The control sockets of a draw-out breaker need a carrier that lets them find their plugs. The breaker can sit 1 mm off to either side as it rolls in, so the carrier must shift by 1.5 in every direction on the fixed beam behind it, and stay where it's pushed.

Datum: the beam's front face, on the centre line, at the level of the sockets' seat. Two sockets hang from that seat, with a 1.5 guard clamped between, on M4 screws at x -82.5, -20.5, 0.5 and 62.5, all 22 ahead of the beam. Two guide sleeves, 14 outside with 11 mm spigots, point forward from x 85, 48 down, and x -104, 14 down; their rear ends are rolled over to 13 across, 1 proud, and the beam has a 17 mm hole behind each. The beam offers M4 screws at x 88, 15 down, and x -105, 50 down, each with a sleeve 6 outside and 2.5 long, a wave washer 0.5 thick and a large washer. One more M4 screw goes from behind into a thread in the carrier at x -10, 32 down, its head in an opening of the beam. A switch stands left of x -117. 600 a year.

The seat is level and the beam upright, so this is an angle: one bend in 2 mm DC01, laser cut and zinc plated. The upright leg lies against the beam; the top flange reaches 35 forward and carries the sockets below it.

The float comes from the fixing holes. They are 9 mm round 6 mm sleeves, which gives 1.5 each way. The screws should tighten on the sleeves, so that only the wave washers press the bracket on the beam, and it slides when the guide pins push it and otherwise stays put. With the beam's 2.5 sleeves it may not slide at all: the sheet is 2 thick, which leaves 0.5 for a wave washer that is itself 0.5 thick. The washer lies flat, and a sheet slightly over 2 is clamped fast. So the beam's designer is asked for sleeves 3 long, with the same bore and outside. They leave 1 beyond the sheet, which gives the washers 0.5 to spring, and M4 x 10 screws still fill their nuts: 2 of beam, 3 of sleeve, 1 of washer and 3.2 of nut make 9.2.

The sleeves' holes are 11, and the 2 mm sheet is enough to rivet them in. They sit near opposite corners, 192 apart, so they also correct a small twist. The left edge stops at x -115, 2 short of the switch. Two 43 x 16 windows lie behind the sockets.

The model, in CadQuery:

```python
"""Socket bracket. Wave washers press it on the top beam, where the guide pins can shift it by 1.5 each way.

The datum, on the beam's front face at the level of the sockets' seat, lies at x 0, y 420, z 587; forward is -y.
"""

import cadquery as cq


def both(size, middle=0):
    return middle - size, middle + size


CLEAR = {3: 3.4, 4: 4.5, 5: 5.5, 6: 6.6, 8: 9, 10: 11, 12: 13.5}
PANEL_T = 2
BEAM_Y = 420
BEAM_Z = (521, 589)
PLUG_X = (-51.5, 31.5)
PLUG_SCREW = (31, 557)
BRACKET_Z = BEAM_Z[1] - PANEL_T
SOCKET_SCREW_Y = 398
GUIDE_PINS, BRACKET_SCREWS, BRACKET_MIDDLE = [(85, 539), (-104, 573)], [(88, 572), (-105, 537)], (-10, 555)
GUIDE_SPIGOT_D = 11
FLOAT_HOLE = 9
BEND_R = 1.5


def socket_screws():
    return [(x + offset, SOCKET_SCREW_Y) for x in PLUG_X for offset in both(PLUG_SCREW[0])]


outer_r = BEND_R + PANEL_T
back = cq.Workplane("XZ", origin=(0, BEAM_Y, 0))
top = cq.Workplane("XY", origin=(0, 0, BEAM_Z[1]))

piece = (
    cq.Workplane("YZ", origin=(-115, 0, 0))
    .moveTo(BEAM_Y, 528)
    .lineTo(BEAM_Y, BEAM_Z[1] - outer_r)
    .tangentArcPoint((-outer_r, outer_r))
    .lineTo(385, BEAM_Z[1])
    .lineTo(385, BRACKET_Z)
    .lineTo(BEAM_Y - outer_r, BRACKET_Z)
    .tangentArcPoint((BEND_R, -BEND_R))
    .lineTo(BEAM_Y - PANEL_T, 528)
    .close()
    .extrude(97 + 115)
)

windows = (
    back.pushPoints([(x, BRACKET_MIDDLE[1]) for x in both(36, BRACKET_MIDDLE[0])])
    .rect(2 * 21.5, 2 * 8)
    .extrude(PANEL_T)
    .edges("|Y")
    .fillet(3)
)

result = (
    piece.cut(windows)
    .copyWorkplane(back)
    .pushPoints(GUIDE_PINS)
    .circle(GUIDE_SPIGOT_D / 2)
    .cutBlind(PANEL_T)
    .copyWorkplane(back)
    .pushPoints(BRACKET_SCREWS)
    .circle(FLOAT_HOLE / 2)
    .cutBlind(PANEL_T)
    .copyWorkplane(back)
    .pushPoints([BRACKET_MIDDLE])
    .circle(4 / 2)
    .cutBlind(PANEL_T)
    .copyWorkplane(top)
    .pushPoints(socket_screws())
    .hole(CLEAR[4], PANEL_T)
    .copyWorkplane(top)
    .pushPoints([(x, SOCKET_SCREW_Y) for x in (BRACKET_MIDDLE[0], GUIDE_PINS[0][0])])
    .hole(3, PANEL_T)
)
```
